When power fails, a 5 mm pin drops parallel to a robot joint's motor shaft, 29.5 mm from its axis, and has to catch a toothed part on that shaft. Design the toothed part; 900 a year. The shaft is 30 mm in diameter. Two bronze washers keyed to it, 33.8 mm across below and 47 mm above, clamp the part with up to 560 N, and it must slip between them when overloaded. Caught at 3470 rpm, it meets the pin with a blow of about 4 kN. The pin's guide has a slot 4 mm high, whose floor lies 0.9 mm below the part's underside. The guide's lower jaw reaches in to 25.5 mm from the axis, and is lowered past the part at assembly. The pin must engage within 60° of shaft turn.

Catching within 60° means six teeth. A flat star does the job, so it is laser cut from 1.9 mm C45, which leaves more than 1 mm free above it in the guide's slot.

The body's radius is 25.2 mm, 0.3 inside the guide's jaw, so the jaw passes between two teeth. The teeth reach 31 mm, past the pin's centre, and are 8 mm wide. The pin strikes 3.9 mm above the root: 4000 × 3.9 / (1.9 × 8² / 6) = 770 MPa. Soft C45 would yield, so the part is hardened to 45 HRC, and 1 mm fillets ease the roots.

The bore is 30.3 mm, free on the shaft, so only friction against the two washers turns it. The faces stay plain for that reason. Tumbling takes off the laser's burr, which would otherwise score the bronze.

The model, in build123d:

```python
"""Ratchet L, for the arm's base, shoulder and elbow joints. The brake pin drops between its teeth. It slips between two keyed bronze washers: at a dry friction of 0.15 to 0.2
with 520 to 690 N m at base and shoulder and 240 to 320 at the elbow, taken at the reducers' outputs. That is over 1.5 times what the loaded arm weighs on them,
and under the reducers' limits for an emergency stop (892 and 369 N m)."""

import math
from dataclasses import dataclass
from build123d import *

BAND = 1.2  # thickness of the rubber bands
SPIGOT_PLAY = 0.06
SHIM_T = 0.2
PLATE_T = 5
HUB_H = 2
RATCHET_T = 1.9
RATCHET_TEETH = 6
TOOTH_W = 8
DISC_CONE = 0.2  # what is left of a disc spring's cone once it is fitted
BRIDGE_PILOT = 8
BOARD_T, RACK_T = 1.6, 1.52
CAP_WALL = 2.2
CAP_NOTCH = 5.5


@dataclass(frozen=True)
class Coupling:
    """A spigot in a sleeve, clocked by a dowel and held by radial countersunk screws under a rubber band"""
    d: float  # outside
    length: float
    skirt: float  # the sleeve's wall under the band
    wall: float  # the spigot's wall
    thread: float
    screw: float  # length
    count: int
    rim: float
    band: float
    cord: float  # O-ring, squeezed 18 % by the chamfer in the sleeve's mouth

    r = property(lambda c: c.d / 2)
    seat = property(lambda c: c.r - BAND)
    fit = property(lambda c: c.seat - c.skirt)
    pilot = property(lambda c: c.fit - SPIGOT_PLAY)
    bore = property(lambda c: c.fit - c.wall)
    screw_z = property(lambda c: c.rim + c.band / 2)
    chamfer = property(lambda c: c.cord * 1.35)
    cord_at = property(lambda c: c.cord * 0.4)  # from spigot and shoulder
    depth = property(lambda c: c.length + 0.3)


@dataclass(frozen=True)
class Joint:
    """One size of joint. Its axis is z, the cap is toward +z, and the branch runs along +x through the origin."""
    tag: str
    link: Coupling
    out: float  # to the shoulder that the output flange seats on
    neck: float  # to the branch's shoulder
    flange: float  # from that output shoulder to the reducer
    slant: tuple  # of the cap's rim and of its step
    gear: tuple  # strain wave unit: flange, body, output ring, shaft, bore, bearing width, length
    gear_screws: tuple  # circle, count, thread, length
    output_screws: tuple
    shaft_screws: tuple  # button heads, which turn 2.3 (M4) or 1.85 (M3) clear of the end windings
    motor: tuple  # stator, air gap, rotor bore, stack, end winding
    bearing: tuple  # bore, outside
    tube: tuple  # outside, bore, and outside from the flange to its bearing
    steady: tuple  # the tube's bearing in the motor shaft: bore, outside, width
    steady_grip: float  # the interference of its outer ring
    boss: float  # how far the output flange is thickened into the spigot
    washer: float  # the brake's friction washers
    discs: tuple  # the brake's nested disc springs: outside, bore, thickness, count, newtons each
    clip: tuple  # DIN 471: thickness, groove
    ring_r: float  # encoder rings
    ring_z: float  # the lower one above the bearing plate
    rack_r: float  # the wire rack's hub
    pin_r: float  # brake pin from the axis
    slot_r: float  # the centre of the end of the board's slot for the solenoid
    pillar_r: float  # cap screws from the axis
    pillar_at: tuple  # degrees to each side of the branch
    pillar: float  # from the board to the wire rack
    crown_r: float  # the cap's top

    r = property(lambda j: j.link.r)
    face_z = property(lambda j: j.flange - j.out)  # the reducer's output face
    web = property(lambda j: j.flange - SHIM_T - 1)  # the back of the output flange's web, from its mouth
    end_z = property(lambda j: j.web + 0.5 - j.out)  # the housing's open end
    seat_z = property(lambda j: j.face_z + j.gear[5] + 1)  # the reducer's flange
    floor_z = property(lambda j: j.seat_z + 2 * j.gear_screws[2] + 2)
    back_z = property(lambda j: j.face_z + j.gear[6])
    hub_z = property(lambda j: j.back_z + 2 * j.shaft_screws[2])  # where the motor shaft is screwed on
    stack_z = property(lambda j: j.hub_z + 2 * j.shaft_screws[2] + j.motor[4] + 0.5)
    plate_z = property(lambda j: j.stack_z + j.motor[3] + j.motor[4] + 2.5)
    deck_z = property(lambda j: j.plate_z + PLATE_T)
    steady_z = property(lambda j: j.stack_z + j.motor[3] - 1 - j.steady[2])
    ratchet_z = property(lambda j: j.deck_z + HUB_H + j.washer)
    clip_z = property(lambda j: j.ratchet_z + RATCHET_T + j.washer + DISC_CONE + j.discs[2] * j.discs[3])
    ring_bores = property(lambda j: (j.bearing[0] - 3, j.tube[0] - 0.6))  # of the motor's and the output's encoder ring
    standoff = property(lambda j: round(j.ring_z + 11.7))
    board_z = property(lambda j: j.deck_z + j.standoff)
    rack_z = property(lambda j: j.board_z + BOARD_T + j.pillar)
    top_z = property(lambda j: j.rack_z + RACK_T + CAP_WALL + CAP_NOTCH)
    throat_r = property(lambda j: j.motor[0] / 2 - 1.5)  # the shoulder behind the stator
    lead_r = property(lambda j: j.motor[0] / 2 - 4)
    board_r = property(lambda j: j.pillar_r + 4)
    pilot_r = property(lambda j: j.gear[3] / 2 + 3)
    notch_r = property(lambda j: min(j.pillar_r, 44))  # where the board's wire notches begin
    sockets = property(lambda j: {"tube": (1.6 * j.rack_r, -0.65 * j.rack_r), "branch": (-26.5, 11.5) if j.tag == "S" else (-22, 19.5), "motor": (0, -1.72 * j.rack_r),
                                  "encoder": (0, j.notch_r - 9), "brake": (-j.slot_r - 5, -13)})

    def pillars(self, z=0.0, out=0.0):
        return [Location(polar(self.pillar_r + out, s * a, z), s * a) for a in self.pillar_at for s in (1, -1)]

    def rim(self, rise=0.0, step=0):
        """The slanted plane of the cap's rim, or of the step above it."""
        a = math.radians(self.slant[step])
        return Plane((0, 0, self.r + 2 + 4 * step + rise - self.r * math.tan(a)), (math.cos(a), 0, math.sin(a)), (-math.sin(a), 0, math.cos(a)))


LARGE = Joint("L", Coupling(150, 12, 3.8, 6, 4, 10, 24, 2.5, 9.5, 1.5), out=96, neck=84, flange=18.5, slant=(14, 6),
              gear=(142, 114, 96, 44, 36, 19, 50), gear_screws=(132, 12, 5, 22), output_screws=(72, 12, 5, 22), shaft_screws=(71, 4, 4, 10),
              motor=(85, 63, 51, 23, 5.5), bearing=(30, 42), tube=(22, 18, 27), steady=(25, 32, 4), steady_grip=0.028, boss=8, washer=0.91, discs=(46.5, 30.5, 0.6, 4, 140), clip=(1.5, 28.6),
              ring_r=20, ring_z=11.3, rack_r=20, pin_r=29.5, slot_r=28, pillar_r=65, pillar_at=(40, 140), pillar=40, crown_r=72)


def polar(r, angle, z=0.0):
    return (r * math.cos(math.radians(angle)), r * math.sin(math.radians(angle)), z)


j = LARGE

root = j.pin_r - BRIDGE_PILOT / 2 - 0.3  # the bridge's lower jaw goes in between two teeth
with BuildPart() as ratchet:
    with BuildSketch() as star:
        Circle(root)
        with PolarLocations(j.pin_r - 3.5, RATCHET_TEETH, 30):
            RectangleRounded(10, TOOTH_W, 1)
        fillet([v for v in star.vertices() if abs(math.hypot(v.X, v.Y) - root) < 0.01 and abs(v.Y) > 0.01], 1)
        Circle(j.bearing[0] / 2 + 0.15, mode=Mode.SUBTRACT)
    extrude(amount=RATCHET_T)

result = ratchet.part
```
